We need a foot that carries an upright sensor face at the nose of a small robot. Take its M2 fixing screw as datum: it goes down through the robot's deck, whose front edge is 4.5 mm ahead. The face is a 3 mm sheet standing across the robot, its middle 12.5 mm ahead of the datum. Two M3 screws, 7 mm to either side of the centreline, pull it down from below; their heads are 5.6 mm across and need free space under the foot. Later the user may take the foot off the deck and screw it to a servo horn, with holes at the datum and 8.25 mm either side. Face and sensor weigh about 20 g. The robot, 0.75 kg at 0.4 m/s, may bump a wall with this end. Dry rooms, 2,000 a year.

A flat rectangle with five holes does the whole job, laser-cut from 3 mm cast acrylic. It is 44 mm wide and 25 mm long, with corners rounded to 5 mm.

Across the datum stand three 2.4 mm holes, 8.25 mm apart. The middle one takes the deck screw, and all three fit the servo horn. The two 3.2 mm holes for the face lie 12.5 mm further forward. There the screw heads hang in front of the deck, 5.2 mm clear of its edge, so the foot can lie flat. The front edge is 5 mm beyond those holes, which leaves 3.4 mm of acrylic.

One screw holds the foot by friction only. An off-centre bump turns it, and it can be set straight by hand. A square hit goes into brittle acrylic and has to be tested.

The model, in CadQuery:

```python
"""Face foot. X forward, Z up; the origin is the middle of the underside, 5 mm ahead of the deck screw.

SERVO_X, PIVOT_X, FOOT_X and FACE_X count from the middle of the robot."""

import cadquery as cq

SHEET = 3
M3_CLEAR = 3.2
SERVO_X = 60.5
SERVO_PITCH = 28
SERVO_HOLE_D = 2.4
FOOT_X, FOOT_L, FOOT_W, FOOT_R = 79.5, 25, 44, 5
PIVOT_X = SERVO_X + SERVO_PITCH / 2
HORN_PITCH = 16.5
FACE_X, FACE_SCREW_PITCH = 87, 14

foot = (
    cq.Workplane("XY")
    .rect(FOOT_L, FOOT_W)
    .extrude(SHEET)
    .edges("|Z")
    .fillet(FOOT_R)
)

servo_holes = (
    cq.Workplane("XY", origin=(PIVOT_X - FOOT_X, 0, 0))
    .rarray(1, HORN_PITCH / 2, 1, 3)
    .circle(SERVO_HOLE_D / 2)
    .extrude(SHEET)
)
face_holes = (
    cq.Workplane("XY", origin=(FACE_X - FOOT_X, 0, 0))
    .rarray(1, FACE_SCREW_PITCH, 1, 2)
    .circle(M3_CLEAR / 2)
    .extrude(SHEET)
)

result = foot.cut(servo_holes).cut(face_holes)
```
